Design the shaft of a servo motor that runs at up to 2,000 rpm both ways; 3,000 are needed a year. Stations in mm from the root of the output end, positive rearward.

- Output end: 28 k6, -42 to 0, plain, M8 centre thread.
- Seal lip: 30 mm, between 2 and 9.
- Front bearing: bore 30, 14 to 33, pushed rearward by a 150 N spring.
- Brake hub: bore 35, 48.5 to 70.5, key 10 x 8 x 18.
- Rotor core: bore 40, 74 to 210, shrunk on from the front, key 12 x 8 x 50.
- Rear bearing: bore 30, 220 to 236; it locates the shaft both ways.
- Feedback hub: bore 16, 247 to 265, slid on, key 5 x 5 x 12, clamped by an M6 screw and washer.

Loads: 1,800 N radial at -21, 600 N axial either way, 64 N m peak from the core, 24 N m from the brake.

Every neighbour has to slide on from one end, so the diameters fall both ways from a 46 mm collar at 210, which stops the rotor core. The blank is turned from C45, which can be hardened locally under the seal lip. The keyways are milled and the seats ground between centres, so they run true to each other.

Reliefs 2 mm wide at the bearing, brake and core shoulders let the wheel run out. The one at the front bearing's shoulder is the weakest section, 29.4 mm across. It sees 77 N m of bending, or 31 MPa, and 13 MPa from peak torque. The combined 38 MPa is low for C45, even with a notch factor of two.

A shoulder and a circlip groove of 28.6 mm hold the rear bearing both ways. A second groove, of 33 mm, keeps the brake hub from moving forward.

The tail ends at 264.5, half a millimetre inside the feedback hub, so the end screw clamps the hub and not the shaft.

The model, in FreeCAD:

```python
"""Shaft."""

import math
import FreeCAD as App
import Part
from FreeCAD import Vector

FRONT_BEARING, FRONT_BEARING_AT = (30, 72, 19), 14  # 6306, floating
REAR_BEARING, REAR_BEARING_AT = (30, 62, 16), 220  # 6206, fixed
STACK = 120
STACK_AT = 82
CORE_BORE = 40
CORE_PRESS = 0.04
END_RING_W = 8
CORE_AT, CORE_L = STACK_AT - END_RING_W, STACK + 2 * END_RING_W
# taps: d, pitch, depth, drilled, sink; reliefs: d, depth
END_D, END_L, END_TAP, END_RELIEF = 28, 42, (8, 1.25, 19, 25, 12.2), (8.4, 6)
CENTRE_ANGLE = 60
TIGHT = 0.01  # the middle of a k5 or k6 seat
JOURNAL_D = FRONT_BEARING[0] + TIGHT
BRAKE_SEAT_D, COLLAR_D, COLLAR_W, ABUTMENT_D = 35, 46, 4, 37
TAIL_D, TAIL_AT, TAIL_END_AT, TAIL_TAP, TAIL_RELIEF = 16, 247, 264.5, (6, 1, 16, 21, 9.6), (6.4, 5)
SLIP = 0.02  # off the shaft where a hub slides on
RELIEF_W, RELIEF_DEPTH = 2, 0.3
# DIN 6885 A: w, h, length, sunk, d of the shaft, at its middle
CORE_KEY = (12, 8, 50, 5, CORE_BORE, STACK_AT + STACK / 2)
BRAKE_KEY = (10, 8, 18, 5, BRAKE_SEAT_D, 59)
TACHO_KEY = (5, 5, 12, 3, TAIL_D, 256)
BRAKE_CLIP_GROOVE, REAR_CLIP_GROOVE = 33, 28.6  # DIN 471
CLIP_SLOT = 1.6
BRAKE_HUB_L, BRAKE_END_AT = 22, 70.5
BRAKE_HUB_AT = BRAKE_END_AT - BRAKE_HUB_L


def tan(degrees):
    return math.tan(math.radians(degrees))


def bend(before, corner, after):
    """Where a rounded corner begins, its middle, and where it ends."""
    tip = Vector(corner[0], 0, corner[1])
    if len(corner) == 2:
        return [tip]
    a = (Vector(before[0], 0, before[1]) - tip).normalize()
    b = (Vector(after[0], 0, after[1]) - tip).normalize()
    half, radius = a.getAngle(b) / 2, corner[2]
    reach = radius / math.tan(half)
    return [tip + a * reach, tip + (a + b).normalize() * (radius * (1 / math.sin(half) - 1)), tip + b * reach]


def section(corners):
    """The face within the corners (r, z), each rounded by its own radius."""
    bends = [bend(corners[k - 1], corner, corners[(k + 1) % len(corners)]) for k, corner in enumerate(corners)]
    edges = []
    for this, following in zip(bends, bends[1:] + bends[:1]):
        if len(this) == 3:
            edges.append(Part.Arc(*this).toShape())
        edges.append(Part.LineSegment(this[-1], following[0]).toShape())
    return Part.Face(Part.Wire(edges))


def turned(corners):
    return section(corners).revolve(Vector(0, 0, 0), Vector(0, 0, 1), 360)


BRAKE_SEAT_AT, COLLAR_AT = FRONT_BEARING_AT + FRONT_BEARING[2], CORE_AT + CORE_L
REAR_CLIP_AT = REAR_BEARING_AT + REAR_BEARING[2]
SEATS = [(END_D + TIGHT, -END_L, 0), (JOURNAL_D, 0, BRAKE_SEAT_AT), (BRAKE_SEAT_D + TIGHT, BRAKE_SEAT_AT, BRAKE_END_AT),
    (CORE_BORE + CORE_PRESS, BRAKE_END_AT, COLLAR_AT), (JOURNAL_D, REAR_BEARING_AT, TAIL_AT), (TAIL_D - SLIP, TAIL_AT, TAIL_END_AT)]
SHAFT_GROOVES = [(round(d - 2 * RELIEF_DEPTH, 1), z1 - RELIEF_W, z1) for d, z0, z1 in SEATS[1:4]] + [(round(d - 2 * RELIEF_DEPTH, 1), z0, z0 + RELIEF_W)
    for d, z0, z1 in SEATS[4:]]
SHAFT_GROOVES += [(BRAKE_CLIP_GROOVE, BRAKE_HUB_AT - CLIP_SLOT, BRAKE_HUB_AT), (REAR_CLIP_GROOVE, REAR_CLIP_AT, REAR_CLIP_AT + CLIP_SLOT)]


def shaft_profile():
    """From the shaft end to the tail."""
    end, journal, brake, core, rear, tail = (d / 2 for d, z0, z1 in SEATS)
    lead = [(r - 0.3, z) for r, z in ((journal, 0), (brake, BRAKE_SEAT_AT), (core, BRAKE_END_AT), (rear, TAIL_AT), (tail, TAIL_END_AT))]
    return [
        (end - 1, -END_L), (end, 1 - END_L), (end, 0, 0.5),
        lead[0], (journal, 1.1), (journal, BRAKE_SEAT_AT),
        lead[1], (brake, BRAKE_SEAT_AT + 0.3), (brake, BRAKE_END_AT),
        lead[2], (core, BRAKE_END_AT + 1.1), (core, COLLAR_AT),
        (COLLAR_D / 2 - 0.4, COLLAR_AT), (COLLAR_D / 2, COLLAR_AT + 0.4), (COLLAR_D / 2, COLLAR_AT + COLLAR_W - 0.4), (COLLAR_D / 2 - 0.4, COLLAR_AT + COLLAR_W),
        (ABUTMENT_D / 2, COLLAR_AT + COLLAR_W, 1), (ABUTMENT_D / 2, REAR_BEARING_AT - 0.4), (ABUTMENT_D / 2 - 0.4, REAR_BEARING_AT),
        (rear, REAR_BEARING_AT), (rear, TAIL_AT - 0.8), lead[3],
        (tail, TAIL_AT), (tail, TAIL_END_AT - 0.3), lead[4]]


def keyway(key):
    """From the keyway's floor up, at the top of the shaft."""
    w, h, length, sunk, d, at = key
    r, y = w / 2, d / 2 - sunk
    z0, z1 = at - length / 2 + r, at + length / 2 - r
    a, b, c, e = Vector(-r, y, z0), Vector(-r, y, z1), Vector(r, y, z1), Vector(r, y, z0)
    slot = Part.Wire([
        Part.LineSegment(a, b).toShape(),
        Part.Arc(b, Vector(0, y, z1 + r), c).toShape(),
        Part.LineSegment(c, e).toShape(),
        Part.Arc(e, Vector(0, y, z0 - r), a).toShape()])
    return Part.Face(slot).extrude(Vector(0, h, 0))


def centre_hole(tap, relief):
    """A centre, its relief and a blind tapped hole, down from z = 0."""
    d, pitch, depth, drilled, sink = tap
    relief_d, relief_depth = relief
    r, core, wide = d / 2, (d - pitch) / 2, relief_d / 2
    return turned([
        (0, 0), (sink / 2, 0), (wide, -(sink / 2 - wide) / tan(CENTRE_ANGLE / 2)),
        (wide, -relief_depth), (r, -relief_depth - (wide - r) / tan(59)),
        (r, -depth), (core, -depth), (core, -drilled), (0, -drilled - core / tan(59))])


shaft = turned([(0, -END_L), *shaft_profile(), (0, TAIL_END_AT)])
for d, z0, z1 in SHAFT_GROOVES:
    shaft = shaft.cut(turned([(d / 2, z0), (d / 2 + 2, z0), (d / 2 + 2, z1), (d / 2, z1)]))
for key in (BRAKE_KEY, CORE_KEY, TACHO_KEY):
    shaft = shaft.cut(keyway(key))
end_hole = centre_hole(END_TAP, END_RELIEF)
end_hole.Placement = App.Placement(Vector(0, 0, -END_L), App.Rotation(Vector(1, 0, 0), 180))
shaft = shaft.cut(end_hole)
tail_hole = centre_hole(TAIL_TAP, TAIL_RELIEF)
tail_hole.Placement = App.Placement(Vector(0, 0, TAIL_END_AT), App.Rotation())
shaft = shaft.cut(tail_hole)

result = shaft.removeSplitter()
Part.show(result)
```
